This arm passes a servo's torque to the plate that carries an antenna. Origin: servo axis on the horn's face; the antenna lies toward -x; outward is away from the servo; mm.

- Horn: 19 diameter, on a 25-tooth spline. Four M3 threads, 2.15 deep, on a 14 circle. A central hub 7.94 across stands 1.45 out, with a 5.5 mm screw head on it.
- The arm's angle must be settable within 1 degree.
- Cross plate: its edge lies against the arm's inner face, and its front is at x = -32.5. M3 threads, 7.6 deep, at x = -29.2, y = ±7.2, for M3 x 8 cap screws. The plate is 21 wide.
- Load: 0.98 N m steady, 3.1 N m if the servo stalls.
- Outdoors; 400 a year.

All the tilt torque goes through this arm. With 4 mm of 6061 and 21 mm of width, its weakest section is at the cross plate's screws, where the counterbores leave a section modulus of about 90 mm³: at most 11 MPa at 0.98 N m and 34 at stall. Stiffness and screw seats set the thickness, not strength.

An 8 mm bore centres the arm on the horn's hub and clears the centre screw's head. Round it are eight holes, though the horn has four threads. A spline tooth is 14.4 degrees and a hole step 45, which combine to steps of 1.8, so the arm is never more than 0.9 off. Four holes would give steps of 3.6.

The cross plate's screws sit in 2.6 mm counterbores and enter it by 6.6. Two blind slots, 2.8 deep, take off about 1 g. There is also a countersunk hole between them. Everything is milled from the outer face, then the back is faced to thickness.

CAD program (FreeCAD, mm):

```python
"""Drive arm."""

import math

import FreeCAD as App
import Part
from FreeCAD import Vector

EDGE = 0.4  # seat()'s lead-in if none is given; this arm's broken edges and lead-in are 0.3
ARM_T = 4
ARM_W = 21
ARM_L = 32.5
ARM_END_CHAMFER = 1.2
ARM_SCREWS, ARM_SCREW_BORE, ARM_SCREW_SINK = [(-29.2, s * 7.2) for s in (-1, 1)], 5.8, 2.6
ARM_SLOTS, ARM_SLOT_L, ARM_SLOT_W, ARM_SLOT_DEPTH, ARM_SLOT_FILLET = [(-17.2, s * 6.8) for s in (-1, 1)], 15.6, 5.2, 2.8, 1
ARM_HOLE_X, SUNK_HOLE_D, SUNK_D = -22.5, 3.2, 6
HORN_PCD = 14
HORN_HOLE = 3.2
HORN_HUB_D = 8
CLEAR = {2: 2.2, 2.5: 2.7, 3: 3.3}


def seat(d, depth, lead=EDGE):
    """A flat-bottomed bore from z = 0 downward, with a lead-in."""
    bore = Part.makeCylinder(d / 2, depth - lead, Vector(0, 0, -depth))
    return bore.fuse(Part.makeCone(d / 2, d / 2 + lead, lead, Vector(0, 0, -lead)))


def edges_at(part, z):
    return [e for e in part.Edges if abs(e.BoundBox.ZMin - z) < 1e-3 and abs(e.BoundBox.ZMax - z) < 1e-3]


def slot(u, v, length, width):
    r = width / 2
    h = length / 2 - r
    a, b = Vector(u - h, v - r, 0), Vector(u + h, v - r, 0)
    c, d = Vector(u + h, v + r, 0), Vector(u - h, v + r, 0)
    return Part.Face(Part.Wire([
        Part.LineSegment(a, b).toShape(),
        Part.Arc(b, Vector(u + h + r, v, 0), c).toShape(),
        Part.LineSegment(c, d).toShape(),
        Part.Arc(d, Vector(u - h - r, v, 0), a).toShape(),
    ]))


def arm_outline():
    start, end = Vector(0, ARM_W / 2, 0), Vector(0, -ARM_W / 2, 0)
    sides = Part.makePolygon([start, Vector(-ARM_L, ARM_W / 2, 0), Vector(-ARM_L, -ARM_W / 2, 0), end])
    nose = Part.Arc(end, Vector(ARM_W / 2, 0, 0), start).toShape()
    return Part.Face(Part.Wire(sides.Edges + [nose]))


def arm():
    """The arm without its bore and holes for the horn; the inner face lies on z = 0."""
    a = arm_outline().extrude(Vector(0, 0, ARM_T))
    a = a.makeChamfer(0.3, [e for e in edges_at(a, ARM_T) if e.CenterOfMass.x > 1 - ARM_L])

    y = -ARM_W / 2 - 1
    corner = Part.makePolygon([
        Vector(-ARM_L - 1, y, ARM_T - ARM_END_CHAMFER - 1),
        Vector(-ARM_L + ARM_END_CHAMFER + 1, y, ARM_T + 1),
        Vector(-ARM_L - 1, y, ARM_T + 1),
        Vector(-ARM_L - 1, y, ARM_T - ARM_END_CHAMFER - 1),
    ])
    a = a.cut(Part.Face(corner).extrude(Vector(0, ARM_W + 2, 0)))

    for spot in ARM_SLOTS:
        pocket = slot(*spot, ARM_SLOT_L, ARM_SLOT_W).extrude(Vector(0, 0, 2 * ARM_SLOT_DEPTH))
        a = a.cut(pocket.translated(Vector(0, 0, ARM_T - ARM_SLOT_DEPTH)))
    a = a.makeFillet(ARM_SLOT_FILLET, edges_at(a, ARM_T - ARM_SLOT_DEPTH))
    top = max(a.Faces, key=lambda f: f.CenterOfMass.z)
    rims = [w for w in top.Wires if not w.isSame(top.OuterWire)]
    a = a.makeChamfer(0.3, [e for rim in rims for e in rim.Edges])

    for x, y in ARM_SCREWS:
        a = a.cut(Part.makeCylinder(CLEAR[3] / 2, ARM_T + 2, Vector(x, y, -1)))
        a = a.cut(Part.makeCylinder(ARM_SCREW_BORE / 2, ARM_SCREW_SINK + 1, Vector(x, y, ARM_T - ARM_SCREW_SINK)))

    sink = (SUNK_D - SUNK_HOLE_D) / 2
    a = a.cut(Part.makeCylinder(SUNK_HOLE_D / 2, ARM_T + 2, Vector(ARM_HOLE_X, 0, -1)))
    a = a.cut(Part.makeCone(SUNK_HOLE_D / 2, SUNK_D / 2, sink, Vector(ARM_HOLE_X, 0, ARM_T - sink)))
    return a


a = arm()
a = a.cut(seat(HORN_HUB_D, ARM_T, 0.3).translated(Vector(0, 0, ARM_T)))
for i in range(8):
    angle = math.radians(i * 45)
    spot = Vector(HORN_PCD / 2 * math.cos(angle), HORN_PCD / 2 * math.sin(angle), -1)
    a = a.cut(Part.makeCylinder(HORN_HOLE / 2, ARM_T + 2, spot))

result = a
Part.show(result)
```
